Where the end turns of two phases cross in a small motor's winding, up to 325 V stands between their enamelled wires, and this part keeps them apart. The coils are 40° apart round the axis; each changes from an outer tier to an inner one within 6° of its middle, and between those places the tiers leave a gap from 24.0 to 24.5 mm radius. Measured from the stack's end face, the crossing bundles lie between 6.2 and 12, and nothing may stand above 12. The winding reaches about 130 °C and is laced and varnished afterwards; 36,000 parts a year are needed.

The gap between the tiers is only 0.5 mm, so the separator is a single 0.25 mm sheet of aramid-polyester-aramid laminate, a PET film between two papers, rated for 155 °C. A steel-rule die cuts it as a plain rectangle, and it is curved hot over a former to a radius of 24.3 mm, so that it stands in the gap without springing out before the lacing goes on.

Its arc is 28°. That is the 40° between coils less 6° at either end, where the bundles change tiers and would crush a longer sheet. It stands from 6 to 12 mm above the stack, which covers the full height of the crossing and ends level with the pressed end turns. It has no holes or tabs, because lacing and varnish hold it.

CAD program (build123d, mm):

```python
"""Phase separator. Film between the end turns of two phases where they cross. Origin: on the axis, in the stack's end face."""

from build123d import *

LINER_T = 0.25
END_TURN_H = 12  # as pressed in the forming die
SEPARATOR_R, SEPARATOR_ARC, SEPARATOR_LOW = 24.3, 28, 6  # between the two tiers, wherever two phases cross

with BuildPart() as separator:
    with BuildSketch(Plane.XZ.rotated((0, 0, -SEPARATOR_ARC / 2))):
        with Locations((SEPARATOR_R, SEPARATOR_LOW)):
            Rectangle(LINER_T, END_TURN_H - SEPARATOR_LOW, align=(Align.CENTER, Align.MIN))
    revolve(axis=Axis.Z, revolution_arc=SEPARATOR_ARC)

result = separator.part
```
